This is the bottom of a dredging crawler's flooded hull. It is welded inside a 3 mm wall, 750 mm wide outside, whose two rear corners are cut off by 105 mm. Lengths run forward from the wall's rear face, widths from the centreline, heights from the ground.

The front wall's inner face is at 832. The tracks' inner edges lie at ±270 and their tops at 330 high. Eight frame bosses with M12 threads, tops at 290 high, stand at ±162 and 240, 410, 580 and 750. The valve housing's M8 mounts are at ±100 and 340 and 600. Two hoses to each travel motor drop through at ±76.5 and 105, in grommets for 80 mm holes. Track guards hang from M8 screws at ±330 and 240, 430, 620 and 810.

When the robot is craned, up to 5.6 kN hangs on the bosses. Sixty a year.

The hull has to sit low on the frame and still reach out over the tracks. I fold both levels from one sheet: a flat keel 440 mm wide at 290 mm height, resting on the bosses, and side shelves at 385 mm, which clear the tracks by 55 mm before the guards are hung. The sides of the belly stand at ±260, so 10 mm remains to the tracks. Its lower edges are sloped.

3 mm S235 welds well to the wall. The folds make it stiff lengthwise, and 5.6 kN shared by eight bosses is 700 N each. Six bends at 4 mm inside radius suit a press brake without special tools.

All holes are laser-cut in the flat. Those over the bosses are 14.5 mm, to take up welding errors under a washer. Two 30 mm drains on the centreline empty the belly when the robot is lifted out. The rear corners follow the wall's cut.

The model, in FreeCAD:

```python
"""Hull floor. +y is forward, z is the height above the ground; y = 0 lies 90 mm ahead of the wall's rear face."""

import math
import FreeCAD as App
import Part
from FreeCAD import Vector

SIDES = (-1, 1)  # left, right
CLEAR = {3: 3.4, 4: 4.5, 5: 5.5, 6: 6.6, 8: 9, 10: 11, 12: 13.5, 16: 17.5, 20: 22}  # ISO 273 medium
AXLE_Y = 15
DRIVE_X = 239
TRAVEL_PORTS = (-180, -145)
RAIL_X = 162
BOSS_Y = (150, 320, 490, 660)
HULL_W, HULL_T, HULL_R = 750, 3, 6
HULL_REAR, HULL_FRONT, CHAMFER = -90, 745, 105
BELLY_Z, KNUCKLE_Z, SPONSON_Z, WALL_TOP = 290, 345, 385, 702
BELLY_W, KEEL_W, FLOOR_R = 520, 440, 4
HOSE_HOLE = 80
FLOOR_HOLES = [(s * (DRIVE_X + sum(TRAVEL_PORTS) / 2), AXLE_Y) for s in SIDES]
GUARD_L = 1050
GUARD_Y, GUARD_SCREW_X, GUARD_SCREWS = HULL_REAR + GUARD_L / 2, 330, (-285, -95, 95, 285)
MANIFOLD_Y = 380
MOUNTS = [(x, y) for x in (-100, 100) for y in (-130, 130)]


def outline(*corners):
    """A face in XY through corners (x, y) or (x, y, radius)."""
    points = [Vector(c[0], c[1], 0) for c in corners]
    bends = []  # start, middle and end of the arc at each corner
    for k, (c, p) in enumerate(zip(corners, points)):
        radius = c[2] if len(c) > 2 else 0
        if not radius:
            bends.append((p, None, p))
            continue
        a = (points[k - 1] - p).normalize()
        b = (points[(k + 1) % len(points)] - p).normalize()
        half = a.getAngle(b) / 2
        reach = radius / math.tan(half)
        middle = p + (a + b).normalize() * (radius / math.sin(half) - radius)
        bends.append((p + a * reach, middle, p + b * reach))
    edges = []
    for k, (start, middle, end) in enumerate(bends):
        if middle is not None:
            edges.append(Part.Arc(start, middle, end).toShape())
        edges.append(Part.LineSegment(end, bends[(k + 1) % len(bends)][0]).toShape())
    return Part.Face(Part.Wire(edges))


def bent_section(corners, t, r):
    """The section of a sheet that lies left of the line through corners, bent to the inside radius r."""
    points = [Vector(c[0], c[1], 0) for c in corners]
    along = [(b - a).normalize() for a, b in zip(points, points[1:])]
    left = [Vector(-d.y, d.x, 0) for d in along]
    near, far = [], []
    for k, p in enumerate(points):
        a, b = left[max(k - 1, 0)], left[min(k, len(left) - 1)]
        q, turn = p + (a + b) * (t / (1 + a.dot(b))), a.cross(b).z
        radii = (0, 0) if abs(turn) < 1e-6 else (r + t, r) if turn > 0 else (r, r + t)
        near.append((p.x, p.y, radii[0]))
        far.append((q.x, q.y, radii[1]))
    return outline(*near, *far[::-1])


def bore(places, d, top):
    """Drills for plain holes through the sheet whose upper face is at the height top."""
    return [Part.makeCylinder(d / 2, HULL_T + 2, Vector(x, y, top - HULL_T - 1)) for x, y in places]


def hull_plan(front, inset=0.0):
    """The corners of the hull seen from above, from front left round the rear to front right."""
    x, y, cut = HULL_W / 2 - inset, HULL_REAR + inset, CHAMFER - inset * (2 - math.sqrt(2))
    return [(-x, front), (-x, y + cut), (cut - x, y), (x - cut, y), (x, y + cut), (x, front)]


BELLY = [(-BELLY_W / 2, SPONSON_Z), (-BELLY_W / 2, KNUCKLE_Z), (-KEEL_W / 2, BELLY_Z), (KEEL_W / 2, BELLY_Z), (BELLY_W / 2, KNUCKLE_Z), (BELLY_W / 2, SPONSON_Z)]

x, front = HULL_W / 2 - HULL_T, HULL_FRONT - HULL_T
plan = hull_plan(front, HULL_T)
section = bent_section([(-x, SPONSON_Z), *BELLY, (x, SPONSON_Z)], HULL_T, FLOOR_R)
section.Placement = App.Placement(Vector(0, front, 0), App.Rotation(Vector(1, 0, 0), 90))
floor = section.extrude(Vector(0, -(front - HULL_REAR - HULL_T), 0))
inside = outline(plan[0], *[(*c, HULL_R) for c in plan[1:-1]], plan[-1]).extrude(Vector(0, 0, WALL_TOP))
floor = floor.common(inside).removeSplitter()

keel = BELLY_Z + HULL_T
holes = bore([(s * RAIL_X, y) for s in SIDES for y in BOSS_Y], CLEAR[12] + 1, keel)
holes += bore([(x, MANIFOLD_Y + y) for x, y in MOUNTS], CLEAR[8], keel)
holes += bore(FLOOR_HOLES, HOSE_HOLE, keel)
holes += bore([(0, y) for y in (150, 690)], 30, keel)  # drains
holes += bore([(s * GUARD_SCREW_X, GUARD_Y + y) for s in SIDES for y in GUARD_SCREWS], CLEAR[8], SPONSON_Z + HULL_T)

result = floor.cut(holes)
Part.show(result)
```
